This part carries the still half of a drone's motor, which hangs under its mount with the propeller below. Depths run down from the mount's face. The mount has a 32.1 mm pilot hole, 2 mm deep, four 4.5 mm holes at (±19, ±26.5) and four 12 mm air holes at (±7, ±21.4). A glued stator, bore 62 and height 20, has its top 21 mm down, with windings 4.5 mm above that. Two sealed 15 x 28 x 7 bearings start 9 mm down with 18 mm between them, kept by a 28 mm circlip. A cover's 2 mm skin is screwed on 6 mm down, by M3 at (±26.4, ±40.7). A 104 mm rotor ring turns from 15 mm down. The propeller lifts with up to 175 N against 7 N m. Cooling air must pass, and three leads leave towards -x. It runs in spray; 800 a year.

Bearing and stator seats must share one axis, so the base is turned from 6061-T6, then milled and anodised. Aluminium also leads the windings' heat away.

A shoulder 9 mm down stops the upper bearing. Lift pushes the shaft up against it, so the circlip carries only the idle rotor's weight and the shock of landing. The lift also presses the base on the mount, and four M4 threads, 32.6 mm from the axis, take the torque: 7 / (4 × 0.0326) = 54 N each.

A 32 mm pilot centres the base. The pad, 74 mm across and 6 mm high, leaves room for the cover, which lies on a 4 mm flange. The flange ends 5 mm above the rotor ring.

Ten 12 mm vents run between the bearings and the stator, with about 2.5 mm of wall on each side, and 1.8 mm behind the circlip's groove. Slots 8 mm wide and 18 mm deep lead the air outward, since the mount covers six of the vents; the other four also open through its air holes. A notch 20 mm wide passes the leads.

CAD program (CadQuery, mm):

```python
"""Motor base."""

import math
import cadquery as cq

PITCH = {3: 0.5, 4: 0.7, 6: 1}
BOND = 0.1  # play of a bolted round seat; the glued stator has half of it
MOTOR_SCREWS, MOTOR_THREAD = [(x, y) for x in (-19, 19) for y in (-26.5, 26.5)], 8.5
POD_SCREWS = [(s * 48.5 * math.cos(math.radians(57)), t * 48.5 * math.sin(math.radians(57))) for s in (1, -1) for t in (1, -1)]
MOTOR_D, PILOT_D, PILOT_H, PAD_D, PAD_H, FLANGE_T = 104, 32, 1.5, 74, 6, 4
STATOR_H = 20
STATOR_BORE = 62
STATOR_Z = -41
STATOR_STOP_D = 66
BEARING_D = 28
BEARING_W = 7
BEARING_TOP, BEARING_GAP, BEARING_STOP_D, BASE_H = -9, 18, 24.5, 44.5
BEARING_LOW = BEARING_TOP - 2 * BEARING_W - BEARING_GAP
CIRCLIP_GROOVE = 29.4
CIRCLIP_SLOT = 1.3
VENTS, VENT_R, VENT_D, LEAD_NOTCH = 10, 22.5, 12, (38, 20)
VENT_SLOT_W, VENT_SLOT_R, VENT_SLOT_H = 8, 43, 18  # a slot leads each vent out under the mount's foot, and opens the flange over the windings


def turned(points):
    """A solid of revolution about z through the points (radius, z)."""
    return cq.Workplane("XZ").polyline(points).close().revolve(360, (0, 0, 0), (0, 1, 0))


def tapped(d, depth):
    """What a drill takes away downwards from the origin; a tapped hole ends in the tap drill's point."""
    point = d - PITCH[d]
    end = depth + 3 * (d - point)
    return turned([(0, 0.01), (d / 2, 0.01), (d / 2, -depth), (point / 2, -depth), (point / 2, -end), (0, -end - 0.3 * point)])


def motor_base_blank():
    seat, bore, flange = (STATOR_BORE - BOND / 2) / 2, BEARING_D / 2, -PAD_H - FLANGE_T
    return turned([(BEARING_STOP_D / 2, PILOT_H), (PILOT_D / 2 - 0.4, PILOT_H), (PILOT_D / 2, PILOT_H - 0.4), (PILOT_D / 2, 0), (PAD_D / 2, 0), (PAD_D / 2, -PAD_H),
                   (MOTOR_D / 2, -PAD_H), (MOTOR_D / 2, flange), (STATOR_STOP_D / 2, flange), (STATOR_STOP_D / 2, STATOR_Z + STATOR_H), (seat, STATOR_Z + STATOR_H),
                   (seat, 0.8 - BASE_H), (seat - 0.8, -BASE_H), (bore + 0.5, -BASE_H), (bore, 0.5 - BASE_H), (bore, BEARING_LOW - CIRCLIP_SLOT),
                   (CIRCLIP_GROOVE / 2, BEARING_LOW - CIRCLIP_SLOT), (CIRCLIP_GROOVE / 2, BEARING_LOW), (bore, BEARING_LOW), (bore, BEARING_TOP), (BEARING_STOP_D / 2, BEARING_TOP)])


vents = cq.Workplane("XY").polarArray(VENT_R, 0, 360, VENTS).circle(VENT_D / 2).extrude(-2 * BASE_H)
vent_slots = (
    cq.Workplane("XY")
    .polarArray((VENT_R + VENT_SLOT_R) / 2, 0, 360, VENTS)
    .slot2D(VENT_SLOT_R - VENT_R + VENT_SLOT_W, VENT_SLOT_W)
    .extrude(-VENT_SLOT_H)
)
lead_notch = (
    cq.Workplane("XY")
    .center(-LEAD_NOTCH[0] - 15, 0)
    .rect(30, LEAD_NOTCH[1])
    .extrude(-PAD_H - FLANGE_T)
    .edges("|Z")
    .fillet(4.5)
)
pod_holes = cq.Workplane("XY").pushPoints(POD_SCREWS).circle(3 / 2).extrude(-BASE_H)

base = motor_base_blank().cut(vents).cut(vent_slots).cut(lead_notch)
for x, y in MOTOR_SCREWS:
    base = base.cut(tapped(4, MOTOR_THREAD).translate((x, y, 0)))
base = base.cut(pod_holes)

result = base
```
